- Holds a small depth camera and its plug on the back of a glove, and keeps the lead's pull out of the camera's socket.
- Datum: centre of the camera's underside, X toward its front, Z outward. The camera is 68 x 17 mm.
- Two hook-and-loop tabs under the camera, 16 x 14 x 2 mm, at X = 20.5 and -24.
- Foam pads below, with their tops at Z = -5.5: 16 x 14 mm at (20.5, 0) and 16 x 8 mm at (-35, 2.7).
- Plug at Y = 2.7: its grip runs from X = -35.2 to -52.2, with its underside at Z = 0. Behind it is a groove 1.2 mm wide round a soft 4 mm neck, centred at Z = 3.6.
- A vibrator 8 mm across stands at (1, 8). Its top is near Z = -5.7.
- The plug reaches back over the wrist. When the wrist bends back by 30 degrees, the glove comes up under the plug's rear end.
- Lead's pull: 4.5 N along X. The plug must lift out by hand.
- 50 a year.

Between tabs and pads there are 3.5 mm, which the bar fills. It is 14 mm wide, so it hides under the camera. A round cut of 6 mm radius keeps it clear of the vibrator and leaves 9 mm of width.

A bed 8.5 mm wide rises to the plug's underside and ends in a fork 1 mm thick, which fits the 1.2 mm groove. The grip's back bears on it when the lead pulls. Even with all 4.5 N at the fork's tip, 6.5 mm up, its root sees 4.5 x 6.5 / (8.5 x 1² / 6) = 21 MPa, about half of what printed nylon bears. The mouth is 3.4 mm wide, so the soft 4 mm neck snaps in and pulls out by hand. A lead-in guides it. The bed's tail thins to 1.5 mm, which keeps it off the glove when the wrist bends back.

Fifty a year don't pay for a mould. The carrier is printed in PA12 powder on its side, so that bar and fork lie within the layers.

CAD program (CadQuery, mm):

```python
"""Camera carrier. A bar under the camera, a bed under the plug, and a fork behind the plug's grip."""

import math

import cadquery as cq

CAMERA_LONG = 68
PORT_Y, PORT_Z = 2.7, 3.6
GRIP = (17, 9.5, 2 * PORT_Z)
PLUG_GAP = 1.2
NECK_D = 4
CARRIER_X, CARRIER_WIDE, CARRIER_THICK = (-CAMERA_LONG / 2, 28.5), 14, 3.5
BED_WIDE, BED_TAIL = 8.5, (9, 1.5)  # under the plug; the length over which its tail thins, and what is left
FORK_THICK, FORK_HIGH, FORK_MOUTH, FORK_PLAY = 1, 6.5, 3.4, 0.1
WAIST = (0.5, 8, 6)  # x, y, radius: it keeps clear of the vibrator under the camera
PAD_CORNER = 2
TAPE_THICK = 2

grip_front, under = CARRIER_X[0] - PLUG_GAP, -TAPE_THICK - CARRIER_THICK
tail = grip_front - GRIP[0] - FORK_THICK

waist = cq.Workplane("XY", origin=(WAIST[0], WAIST[1], under)).circle(WAIST[2]).extrude(CARRIER_THICK)
bar = (
    cq.Workplane("XY", origin=(sum(CARRIER_X) / 2, 0, under))
    .rect(CARRIER_X[1] - CARRIER_X[0], CARRIER_WIDE)
    .extrude(CARRIER_THICK)
    .edges("|Z")
    .fillet(PAD_CORNER)
    .cut(waist)
)

root = CARRIER_X[0] + PAD_CORNER
bed = (
    cq.Workplane("XZ", origin=(0, PORT_Y, 0))
    .polyline([(root, under), (root, -TAPE_THICK), (grip_front, 0), (tail, 0), (tail, -BED_TAIL[1]), (tail + BED_TAIL[0], under)])
    .close()
    .extrude(BED_WIDE / 2, both=True)
)
carrier = bar.union(bed).faces("<X").edges("<Z").chamfer(0.5)

lead_top = (FORK_MOUTH + 1.2) / 2
lead_bottom = lead_top - 1.2 / math.tan(math.radians(60))
fork_plane = cq.Workplane("YZ", origin=(tail, PORT_Y, 0))
neck = fork_plane.center(0, PORT_Z).circle((NECK_D + FORK_PLAY) / 2).extrude(FORK_THICK)
mouth = fork_plane.center(0, PORT_Z).rect(FORK_MOUTH, FORK_HIGH, centered=(True, False)).extrude(FORK_THICK)
lead_in = (
    fork_plane.center(0, FORK_HIGH)
    .polyline([(-lead_top, 0), (lead_top, 0), (lead_bottom, -1.2), (-lead_bottom, -1.2)])
    .close()
    .extrude(FORK_THICK)
)
fork = (
    cq.Workplane("YZ", origin=(tail, PORT_Y, 0))
    .rect(BED_WIDE, FORK_HIGH, centered=(True, False))
    .extrude(FORK_THICK)
    .cut(neck)
    .cut(mouth)
    .cut(lead_in)
)

result = carrier.union(fork)
```
